- Some drone crews add an aerial of their own. This part holds its socket at the side of the body.
- Datum: the midpoint between two screw holes, 24 mm apart along the aircraft's side, on the upper face of a 2 mm aluminium deck.
- The deck reaches 4 mm outboard of the holes. Between them its edge steps back to 4 mm inboard.
- A damped plate floats 13 mm above the deck and reaches 5.5 mm outboard of the holes. Over one hole a screw head hangs from it, down to 11.35 mm above the deck.
- M3 x 10 button screws come up through the deck, so they enter this part by 8 mm. Threads must survive repeated use.
- Socket: SMA bulkhead type with a 1/4-36 thread (6.35 mm) and an 8 mm hexagon. It goes in from below with its cable, stands upright, and must not turn when its nut is tightened. It suits a panel of up to 4.5 mm.
- The mount must not conduct.
- Loads: a light aerial, and knocks of about 10 N.
- 800 a year.

The socket needs a clear way from below, and its aerial needs one upward, so it must stand outside the edges of both the deck and the damped plate. That sets the layout: two feet on the deck, and an eye 11 mm outboard of the screws.

- **Material and process:** printed PA12. It doesn't conduct and is tough, and 800 a year of a shape with a blind hexagon need no mould.
- **Eye:** 13 mm across and 11 mm high, which leaves 2 mm under the damped plate. A hexagonal pocket, 8.4 mm across flats and 7 mm deep, stops the socket from turning. The 4 mm left above it is the panel, with a 6.75 mm hole. Both openings include 0.4 mm of play for printing.
- **Wall:** at the hexagon's corners about 1.6 mm remains.
- **Gap beside the damped plate:** its edge is 5.5 mm from the socket's axis, and the aerial's 8 mm nut reaches 4.6 mm at its corners. The 0.9 mm left is too tight beside a plate that sways. The eye should move 2 mm further out (`EYE_X` = 61), which makes it 2.9 mm.
- **Feet:** 9 mm high. A threaded metal insert, 5 mm long, sits in the top of each. The screw enters by 8 mm and so fills 4 mm of it. The screw's pull draws the insert down into the foot, not out of it.
- **Web:** full foot height between feet and eye, to take the knocks.

CAD program (build123d, mm):

```python
"""Antenna eye. Takes an SMA bulkhead socket: a hole for its 1/4-36 thread over a pocket for its 8 mm hexagon.

The origin lies on the deck's upper face, 48.5 mm inboard of the brief's datum; x points outboard and z up.
"""

from math import acos, sin, tan
from build123d import *

PRINT_PLAY = 0.4
M3 = 3
EYE_X, EYE_D, EYE_H, EYE_SCREW, EYE_BOSS_H = 59, 14, 11, (48.5, 12), 9


def outline(corners, radius=0):
    """A face through corners (x, y) or (x, y, own radius)."""
    stops = []
    for a, b, c in zip(corners[-1:] + corners[:-1], corners, corners[1:] + corners[:1]):
        at, r = Vector(b[:2]), b[2] if len(b) > 2 else radius
        back, on = (Vector(a[:2]) - at).normalized(), (Vector(c[:2]) - at).normalized()
        half = acos(back.dot(on)) / 2
        stops.append((at + back * r / tan(half), at + (back + on).normalized() * (r / sin(half) - r), at + on * r / tan(half)) if r else (at,))
    edges = []
    for here, there in zip(stops, stops[1:] + stops[:1]):
        if len(here) == 3:
            edges.append(Edge.make_three_point_arc(*here))
        edges.append(Edge.make_line(here[-1], there[0]))
    face = Face(Wire(edges))
    return face if face.normal_at().Z > 0 else -face


x, y = EYE_SCREW
with BuildPart() as eye:
    with BuildSketch():
        add(outline([(x - 1.5, -y), (x + 2, -y), (x + 3, -7), (EYE_X, -5), (EYE_X, 5), (x + 3, 7), (x + 2, y), (x - 1.5, y)]))
        with Locations((x, -y), (x, y)):
            Circle(3.7)
    extrude(amount=EYE_BOSS_H)
    with Locations((EYE_X + 0.5, 0)):
        Cylinder(EYE_D / 2 - 0.5, EYE_H, align=(Align.CENTER, Align.CENTER, Align.MIN))
        Hole((6.35 + PRINT_PLAY) / 2)
    with BuildSketch():
        with Locations((EYE_X + 0.5, 0)):
            RegularPolygon((8 + PRINT_PLAY) / 2, 6, major_radius=False)
    extrude(amount=EYE_H - 4, mode=Mode.SUBTRACT)
    with Locations((x, -y, EYE_BOSS_H), (x, y, EYE_BOSS_H)):
        CounterBoreHole((M3 + PRINT_PLAY) / 2, 2, 5)  # for an M3 x 5 insert

result = eye.part
```
